A 10 A circuit breaker has to trip at once somewhere between 30 and 50 A, and this winding drives the magnet that does it, which is estimated to pull in at about 525 ampere-turns. Taking the magnet's upright axis and mid-height as datum, the winding surrounds a 7.5 mm plastic tube inside a steel yoke, whose arms lie 10.4 mm above and below and whose front wall lies 6 mm ahead; its ends are welded to two copper legs, at least 7 mm wide, whose faces stand 6.8 mm behind the axis, one from 5 mm above mid-height upward and the other from 5 mm below it downward. It carries 10 A continuously at up to 40 °C, may lose about 0.5 W, and is needed 600,000 times a year.

Pull-in at 525 ampere-turns allows 10.5 turns (50 A) to 17.5 turns (30 A). I chose 12.5, which puts the trip at 525 / 12.5 = 42 A.

The wire is 1.4 mm enamelled copper. About 380 mm of it has 0.0172 × 0.38 / 1.54 = 4.2 milliohm, which loses 0.42 W at 10 A. At 1.5 mm pitch the winding is 20.2 mm high in the yoke's 20.8 mm; one more turn would not go in. The pitch leaves 0.1 mm between turns for the enamel.

The half turn brings the two ends out on opposite sides of the axis, both heading straight back to the legs. Each end then bends across its leg and lies on it for 4.5 mm, a straight length for the weld.

Wire this thick holds its own shape, so the coil needs no bobbin. Its 7.7 mm bore slips over the tube with 0.1 mm all round. It is wound and bent from wire, and the enamel is stripped at the ends.

The part in CadQuery (millimetres):

```python
"""Coil. 12.5 turns of 1.5 mm2, sized to hold at 30 A and throw the latch at about 42 A; its enamel is left out.
The origin is on the axis, level with the wire's centre where the winding starts, 9.375 below mid-height; the legs lie toward -y."""

import cadquery as cq

STRIP_T = 1.2
LEG_U = 26.6
COIL, COIL_R, COIL_WIRE, COIL_TURNS, COIL_PITCH, LEAD_R, LEAD_L = (34, 32), 4.55, 1.4, 12.5, 1.5, 2.2, 4.5
LEAD_REACH = COIL[0] - LEG_U - (STRIP_T + COIL_WIRE) / 2


def coiled(wire, radius, pitch, turns, lead):
    """A right-hand coil about z that starts on +x and ends on -x; both ends go on along the lead."""
    arcs = round(4 * turns)
    quarter = cq.Wire.makeHelix(pitch, pitch / 4, radius).Edges()[0]
    helix = cq.Wire.assembleEdges(
        [quarter.moved(cq.Location((0, 0, k * pitch / 4), (0, 0, 1), 90 * k)) for k in range(arcs)]
    )
    first = (
        cq.Workplane("XZ", origin=(radius, 0, 0))
        .circle(wire / 2)
        .sweep(lead.translate((radius, 0, 0)), transition="transformed")
    )
    last = first.rotate((0, 0, pitch * turns / 2), (0, 1, pitch * turns / 2), 180)
    return (
        cq.Workplane("XZ", origin=(radius, 0, 0))
        .circle(wire / 2)
        .sweep(cq.Workplane(obj=helix), isFrenet=True, transition="transformed")
        .union(first, tol=1e-4)
        .union(last, tol=1e-4)
    )


lead = (
    cq.Workplane("XY")
    .moveTo(0, 0)
    .lineTo(0, -LEAD_REACH + LEAD_R)
    .tangentArcPoint((-LEAD_R, -LEAD_R))
    .lineTo(-LEAD_R - LEAD_L, -LEAD_REACH)
    .wire()
)

result = coiled(COIL_WIRE, COIL_R, COIL_PITCH, COIL_TURNS, lead)
```
